The spindle takes the key's turn through a box door to the cam inside. Depths count inward from the door's outer face.

- Key: socket for an 8 mm triangle, barrel 14 across, its end at depth 2.
- Housing: a recess 14 across with its floor at 4.5. Behind it, a bore narrows by 1 degree a side to 10.22 at depth 13.8. A track in the recess floor, 6.9 in radius and 2.9 deep, spans 140 degrees. An O-ring of 10 x 1.5 seals at the inner end.
- Cam: 2.66 thick, square hole 8.1, seated at depth 16.8 and held by an M5 x 10 screw.
- Wave washer: 10.5 x 18 x 0.4, on the shaft between the housing's end at depth 16 and the cam. Pressed to 0.8, it pulls the collar onto the recess floor with 35 N.

The cam must turn exactly 90 degrees between firm stops and hardly wobble. Hand torque is up to 1.5 N m. It is greased, sees rain on the key side, and is needed 4,000 times a year.

Triangle, collar, stop and square in one small part suit zinc die casting, chrome plated against rain. Only the M5 hole is drilled and tapped afterwards.

The triangle is 6 mm long. As a triangle of 9.2 mm side, 1.5 N m twists it with 20 x 1500/9.2³ = 39 MPa, which is low for zinc.

A 13.7 mm collar, 2.5 mm thick, rests on the recess floor. Behind it the shaft narrows at the same 1 degree as the bore, down to 10 mm. The draft thus costs no fit: the play stays at 0.12 mm along the bore and the cam hardly cocks.

A dog spanning 50 degrees runs in the 140 degree track, which leaves 90 degrees of turn. The 7.9 mm square ends 0.2 mm below the cam's face, so the screw clamps the cam and not the spindle's end.

The part in CadQuery (millimetres):

```python
"""Lock spindle."""

import math

import cadquery as cq

LOCK_L = 16
RECESS_Z = 4.5
SPINDLE_D, COLLAR_D, COLLAR_T, SQUARE, TRIANGLE_R, TRIANGLE_H = 10, 13.7, 2.5, 8, 6, 6
WAVE_GAP = 0.8
SPINDLE_DRILL = 14
SPINDLE_TAP = 11.5
COLLAR_Z, CAM_Z = RECESS_Z - COLLAR_T, LOCK_L + WAVE_GAP
CAM_T = 2.66
LOCK_TURN, DOG_ANGLE, DOG_R, DOG_H = 90, 50, 6.7, 2.8  # stop dog


def sector(plane, outer, start, angle):
    def at(degrees):
        a = math.radians(degrees)
        return outer * math.cos(a), outer * math.sin(a)

    return (
        plane.moveTo(0, 0)
        .lineTo(*at(start))
        .threePointArc(at(start + angle / 2), at(start + angle))
        .close()
    )


def key_triangle(play):
    return (
        cq.Sketch()
        .regularPolygon(TRIANGLE_R + 2 * play, 3)
        .vertices()
        .fillet(1 + play)
        .reset()
    )


tapped = True

# the key triangle points down from the collar, with one corner towards +x
triangle = (
    cq.Workplane(cq.Plane(origin=(0, 0, COLLAR_Z), xDir=(0, 1, 0), normal=(0, 0, -1)))
    .placeSketch(key_triangle(0))
    .extrude(TRIANGLE_H, taper=1.5)
)

collar = (
    cq.Workplane("XY", origin=(0, 0, COLLAR_Z))
    .circle(COLLAR_D / 2)
    .extrude(COLLAR_T, taper=2)
)

# SPINDLE_D is the diameter at the cam end
shaft_h = CAM_Z - COLLAR_Z
shaft = (
    cq.Workplane("XY", origin=(0, 0, COLLAR_Z))
    .circle(SPINDLE_D / 2 + shaft_h * math.tan(math.radians(1)))
    .extrude(shaft_h, taper=1)
)

dog = sector(
    cq.Workplane("XY", origin=(0, 0, RECESS_Z)),
    DOG_R,
    -(LOCK_TURN + DOG_ANGLE) / 2,
    DOG_ANGLE,
).extrude(DOG_H, taper=2)

square = (
    cq.Workplane("XY", origin=(0, 0, CAM_Z))
    .placeSketch(
        cq.Sketch().rect(SQUARE - 0.1, SQUARE - 0.1).vertices().fillet(1.6).reset()
    )
    .extrude(CAM_T - 0.2, taper=1)
)

spindle = collar.union(triangle).union(shaft).union(dog).union(square)
if tapped:
    spindle = (
        spindle.faces(">Z")
        .workplane()
        .cboreHole(2 * 2.1, 2 * 2.5, SPINDLE_TAP, SPINDLE_DRILL)
    )

result = spindle
```
